Two water-cooled laser tubes lie above mains electrics. We need the floor between them. Coordinates (x,y) in mm: x from the machine's centre, y rearward from the front beam.

- Fills x ±1148.5 and y 0 to 248.5. A kerb stands on its rear edge. Spilt water mustn't get through.
- Rests on 30 mm bars along y at x ±260, ±620, ±985, and on a rear bar.
- M5 fixings, tube cradles: (-648,16) (-648,108) (232,16) (232,108) (592,131) (592,223) (-288,131) (-288,223).
- M5 fixings, mirror stands: (-980,35) (-980,51) (980,150) (980,166).
- M4 fixings, lid stops and lock keeper, y 208.5: x -908, -892, -708, -692, 892, 908.
- M12 cable glands: (580,62) (-580,177) (-820,20) (820,135) (±940,200) (-1105,150) (-1070,150) (95,16) (55,16).
- Each tube weighs 3.6 kg; mirrors mustn't shift.
- 200 yearly.

Water decides the form: one unbroken sheet, welded tight along its edges, with no hole that isn't plugged. Eighteen holes take clinch studs, 5 mm for M5 and 4 mm for M4, and ten of 12.2 mm take sealed glands. Through-bolts would each be a leak path and would need a hand underneath.

S235 sheet, 3 mm thick, gives the studs a firm grip and the mirrors a stiff seat. Stud heads press in flush below, which matters at x = ±980 and at y = 223, where they lie right over support bars.

The sheet is 2,297 x 247.5 mm, 1 mm short of the free depth at the rear. It is laser-cut flat, so all stud positions come from one program and the tubes start near their true line. The kerb is a separate strip, so nothing has to be folded at this length.

CAD program (CadQuery, mm):

```python
"""Tube deck. A tray over the electrics: its seams are welded tight, and it is pierced only for clinch studs and sealed glands.

Here y counts from the machine's front: the brief's y = 0, at the front beam, is y = 2950. The underside lies on z = 0."""

import cadquery as cq

SIDES = (-1, 1)
HALF = 1150
LENGTH = 3200
SKIN = 1.5  # long panels are flat sheets, welded and ground flush, for a brake of 1250
INSIDE = HALF - SKIN
WALL_Y = 2870  # back of the bulkhead
BACK = LENGTH - SKIN
BEAM = 80
LID_STOP_X = 900
LOCK_AT = (-700, 835)
DECK_T = 3
MOTOR_PORT_AT = (95, 851)
DROP_GLAND_Y = 2966
GLAND_HOLE = 12.2
BRACKET_HOLES, BRACKET_SPAN = (16, 32), 16
BUFFER_L = 8
RAY_X = 1040
TUBE_L = 1450
TUBE_YS = (3012, 3127)
TUBE_END = 900
SADDLE_XS = (620, -260)
SADDLE = (112, 50, 20)
CRADLE_STUDS = (92, 18)
STAND_STUD = 26
POST_W, POST_OFF = 30, -19
POST_X = RAY_X + POST_OFF
LID_STOP_HOLES = [(s * BRACKET_SPAN / 2, BRACKET_HOLES[1]) for s in SIDES]
TUBE_PINS = (80, TUBE_L - 80)
GLANDS = {  # one for each cable through the deck
    "anode": [(s * (TUBE_END - TUBE_L - 30), y) for s, y in zip(SIDES, TUBE_YS)], "cathode": [(s * (TUBE_END - TUBE_PINS[0]), y - 42) for s, y in zip(SIDES, TUBE_YS)],
    "lid": [(s * (LID_STOP_X + 40), 3150) for s in SIDES], "flow": [(-1105, 3100), (-1070, 3100)], "motor": [(MOTOR_PORT_AT[0], DROP_GLAND_Y)], "earth": [(55, DROP_GLAND_Y)]}
GLAND_SPOTS = [at for some in GLANDS.values() for at in some]
LID_BRACKET_XS = (-LID_STOP_X, LID_STOP_X, LOCK_AT[0])  # two stops, and the keeper of the lock
LID_STUDS = [(x - u, BACK - BUFFER_L - v) for x in LID_BRACKET_XS for u, v in LID_STOP_HOLES]
CRADLE_STUD_SPOTS = [(s * x - SADDLE[2] / 2 - CRADLE_STUDS[1], y + t * CRADLE_STUDS[0] / 2) for s, y in zip(SIDES, TUBE_YS) for x in SADDLE_XS for t in SIDES]
STAND_STUD_SPOTS = [(s * (POST_X - POST_W / 2 - STAND_STUD), y + POST_OFF + t * BRACKET_SPAN / 2) for s, y in zip(SIDES, TUBE_YS) for t in SIDES]

FRONT_Y, BACK_Y = WALL_Y + BEAM, BACK - 1

result = (
    cq.Workplane("XY")
    .moveTo(0, (FRONT_Y + BACK_Y) / 2)
    .rect(2 * INSIDE, BACK_Y - FRONT_Y)
    .pushPoints(CRADLE_STUD_SPOTS + STAND_STUD_SPOTS)
    .circle(5 / 2)
    .pushPoints(LID_STUDS)
    .circle(4 / 2)
    .pushPoints(GLAND_SPOTS)
    .circle(GLAND_HOLE / 2)
    .extrude(DECK_T)
)
```
